A cable 4.5 mm thick runs through the middle of a robot joint, where a hollow motor shaft turns round it at up to 4,200 rpm. A guard is needed between them that turns with the slow output and carries the output's magnet ring. Everything is measured back from the output flange's outer face: the flange has a 12 mm bore, 6 mm long; the motor shaft's 14 mm bore runs from 30 to 92.5 mm; a 12 mm plain bush sits in its last 10 mm; and the ring, 12 mm in the bore, lies from 93.5 to 97.5 mm. Grease and steady running are normal there. Yearly need: 120.

Between a 4.5 mm cable and a 14 mm spinning bore there is room for a tube 12 mm outside and 10 mm inside. Its wall is about 1 mm, and it clears the shaft by 1 mm all round. I turn it from stainless 303, which cuts cleanly at this wall, doesn't rust inside the bush and doesn't need plating that would upset the fits.

The first 5 mm behind the head are 12.04 mm across and are pressed into the flange, so the tube turns with the output and no screw is needed. A head of 14 × 2 mm stops it at the right depth.

The rest is 11.94 mm. It slides through the flange without scraping, runs free in the bush, and leaves a film of adhesive under the magnet ring. The tube ends flush with that ring, 97.5 mm behind the flange's face. Both ends of the bore are chamfered, because the cable twists there with every move.

CAD program (OpenSCAD, mm):

```openscad
// Small cable tube. The output flange's outer face is z = 11, and the tube runs back from it toward -z.

$fn = 96;
eps = 0.01;

TIGHT = 0.04;  // goes on the pressed cable tubes; the rotor shafts have their own

lap = 11;
spline_w = 7.5;
cup = 23.3;
z_boss = 5;
web = 7.7;
stack = 12;
overhang = 4;
ball = [17, 26, 5];
tube = 12;
tube_bore = 10;
brake_h = 14;

// The levels of the cartridge: z = 0 is the seam, and the output lies toward +z.
z_spline = z_boss - cup;
z_spline_back = z_spline - spline_w;
z_web = z_spline_back - web;
z_stack = z_web - 1 - overhang;
z_stack_back = z_stack - stack;
z_case = z_stack_back - overhang - 2;
z_cover = z_case - ball[2] - 1;
z_brake = z_cover - brake_h;

top = lap + 2;
end = z_brake - 10;
outer_chamfer = 0.2;
bore_chamfer = 0.3;

// A solid turned about z, from a half section as [diameter, z].
module turned(points) {
    rotate_extrude()
        polygon([for (p = points) [p[0] / 2, p[1]]]);
}

module cable_tube() {
    difference() {
        turned([
            [0, top],
            [tube + 2 - 2 * outer_chamfer, top],
            [tube + 2, top - outer_chamfer],
            [tube + 2, lap],
            [tube + TIGHT, lap],
            [tube + TIGHT, z_boss + 1],
            [tube - 0.06, z_boss],
            [tube - 0.06, end + outer_chamfer],
            [tube - 0.06 - 2 * outer_chamfer, end],
            [0, end]
        ]);
        // The bore, with a chamfer at each end.
        turned([
            [0, top + eps],
            [tube_bore + 2 * (bore_chamfer + eps), top + eps],
            [tube_bore, top - bore_chamfer],
            [tube_bore, end + bore_chamfer],
            [tube_bore + 2 * (bore_chamfer + eps), end - eps],
            [0, end - eps]
        ]);
    }
}

cable_tube();
```
